Hinges and latches sit on the outside of a plastic box with 3 mm walls, each held by two M4 x 8 screws 16 mm apart that pass through 4.3 mm holes and carry a sealing and locking patch on the thread. We need the piece on the inside that receives both screws, 240,000 a year. The fittings are 1 to 1.2 mm thick, and a latch pulls along the wall with up to 230 N. The box is IP65, so each hole gets a flat rubber washer on the inside, 6 mm bore, 11 outside and 1 thick; its squeeze must end at 20 % however hard the screw is driven. In the tightest place the box's floor lies 6 mm to one side of the line through the screws.

One plate with two threads replaces two loose nuts, and neither can turn while the screw is driven. At 240,000 a year it is a progressive-die part in mild steel, plated after tapping.

The washer decides the shape. A collar is drawn round each hole, 6 mm in diameter and 0.8 high. The washer sits on it, and the collar meets a steel ring in the wall's hole when the rubber has gone from 1 mm to 0.8, so the squeeze ends at 20 %. The bare wall could not end it: round a 4.3 mm hole the collar would bear on only 13.8 mm² of ABS, which yields near 40 MPa. At 1 N m an M4 screw pulls about 1,250 N, or 91 MPa there, so the collar would sink in and the rubber be squeezed further. A driver set to no more than 0.4 N m above the drag of the screw's patch would spare the wall, with about 500 N and 36 MPa, but the squeeze must end whatever the driver does.

So the designer of the base and the lid is asked to open the wall's holes for these screws to 6 mm. Each takes a ring cut from cold-drawn stainless tube, 6 mm outside, 4.3 inside and 3 long, pushed in before the fitting goes on; that makes 480,000 rings a year. The collar bears through the ring on the steel fitting. Even the 3,000 N or so at which an M4 screw of class A2-70 itself yields in driving makes only about 220 MPa there, and drawing hardens the collar's steel to over 300. The squeeze now also depends on the wall, so its thickness at the holes is asked to match the ring's length within 0.05 mm, which moves the squeeze by 5 points at most. Until the walls have these holes and rings, the need is not met, and the driver must be held to the 0.4 N m above the patch's drag.

The collar also lengthens the thread. With the 2 mm plate it gives 2.8 mm, four pitches of M4. Behind a 1.2 mm fitting and the 3 mm wall, an 8 mm screw still passes right through it. The screw's patch seals the thread, which the washer cannot do.

The outline is 28 x 10 mm with rounded corners. Its edge lies 5 mm from the screws' line, 1 mm clear of the floor.

CAD program (CadQuery, mm):

```python
"""Nut plate."""

import cadquery as cq

SCREW_PITCH = 16
NUT_PLATE_L, NUT_PLATE_W, NUT_PLATE_T, NUT_PLATE_R = 28, 10, 2, 2.5
WASHER_T = 1
SQUEEZE = 0.2
COLLAR_D = 6
RING_SEAT = WASHER_T - SQUEEZE

plate = (
    cq.Workplane("XY")
    .box(NUT_PLATE_W, NUT_PLATE_L, NUT_PLATE_T, centered=(True, True, False))
    .edges("|Z")
    .fillet(NUT_PLATE_R)
)

# drawn collars carry the washers and end their squeeze on steel rings in the wall's holes
plate = (
    plate.faces("<Z")
    .workplane(origin=(0, 0, 0))
    .rarray(1, SCREW_PITCH, 1, 2)
    .circle(COLLAR_D / 2)
    .extrude(RING_SEAT)
    .faces(">Z")
    .workplane(origin=(0, 0, 0))
    .rarray(1, SCREW_PITCH, 1, 2)
    .hole(4)  # M4
)

result = plate
```
